A bearing for a steering fin's shaft, running in sea water. The shaft is 9.98 mm stainless steel and swings 20° each way all day. No one will grease it.

With radii from the hull's axis, the aluminium housing has a 14 mm H7 bore, which its hard coating closes to about 13.95. This widens to 18 mm outside radius 58.5. An O-ring fills the bore from 49.8 to 53, and your part must keep it there. A 1 mm thrust washer, 10.4 x 16 mm, lies between the bearing and a shaft collar whose underside is at 61.6.

Side load is 20 N. If someone stands the vehicle on this fin, the collar pushes inward with about 200 N.

Make 160 a year, four for each vehicle. The part must not scratch the housing's coating.

Acetal runs on stainless steel with only water between them, swells little and cannot scratch the coated seat. Bore and seat are turned in one chucking, so they are concentric.

The body is 14.09 mm in diameter, about 0.14 mm over its seat, so it presses in and holds itself. That squeeze closes the bore, which is therefore cut at 10.2 mm to end near 10.08. The shaft keeps about 0.1 mm of play.

The bush is 7.5 mm long. At 20 N its bearing pressure is 20 / (10 x 7.5) = 0.27 MPa. Its inner end stops at radius 53 and forms the outer wall of the O-ring's groove. A tapered lead, 0.8 mm long, starts it in the bore.

A flange 17.5 mm wide and 2 mm thick sets the depth and backs the thrust washer. Under 200 N it sees up to 2.3 MPa, where it rests on the housing. The outer edge of the bore is chamfered 0.4 mm.

CAD program (build123d, mm):

```python
"""Fin bush."""

import math
from collections import namedtuple
from build123d import *

EDGE = 0.4  # chamfer at the bore's outer end
FIN_SHAFT_D = 10
BUSH_D = 14
BUSH_FLANGE_D = 17.5
BUSH_R = (53, 58.5, 60.5)
Via = namedtuple("Via", "x r")  # in a turned outline: an arc runs through this point


def half_section(points):
    with BuildSketch() as sketch:
        with BuildLine():
            ring = [*points, points[0]]
            for k, (a, b) in enumerate(zip(ring, ring[1:])):
                if isinstance(b, Via):
                    ThreePointArc(tuple(a), tuple(b), tuple(ring[k + 2]))
                elif not isinstance(a, Via) and math.dist(a, b) > 1e-6:
                    Line(a, b)
        make_face()
    return sketch.sketch


def turn(outside, inside=None, cuts=()):
    """Revolves an outline about X, and cuts its grooves."""
    inside = inside or [(outside[0][0], 0), (outside[-1][0], 0)]
    revolve(half_section([*outside, *inside[::-1]]), Axis.X)
    for x, width, root in cuts:
        revolve(half_section([(x, root / 2), (x + width, root / 2), (x + width, root / 2 + 5), (x, root / 2 + 5)]), Axis.X, mode=Mode.SUBTRACT)


BUSH_BORE, BUSH_SEAT_D = FIN_SHAFT_D + 0.2, BUSH_D + 0.09  # pressed into its anodised seat, the bore closes to about 10.08
BUSH_OUTSIDE = [(BUSH_R[0], BUSH_D / 2 - 0.3), (BUSH_R[0] + 0.8, BUSH_SEAT_D / 2), (BUSH_R[1], BUSH_SEAT_D / 2), (BUSH_R[1], BUSH_FLANGE_D / 2), (BUSH_R[2], BUSH_FLANGE_D / 2)]
BUSH_INSIDE = [(BUSH_R[0], BUSH_BORE / 2), (BUSH_R[2] - EDGE, BUSH_BORE / 2), (BUSH_R[2], BUSH_BORE / 2 + EDGE)]

with BuildPart() as part:
    turn(BUSH_OUTSIDE, BUSH_INSIDE)

result = part.part
```
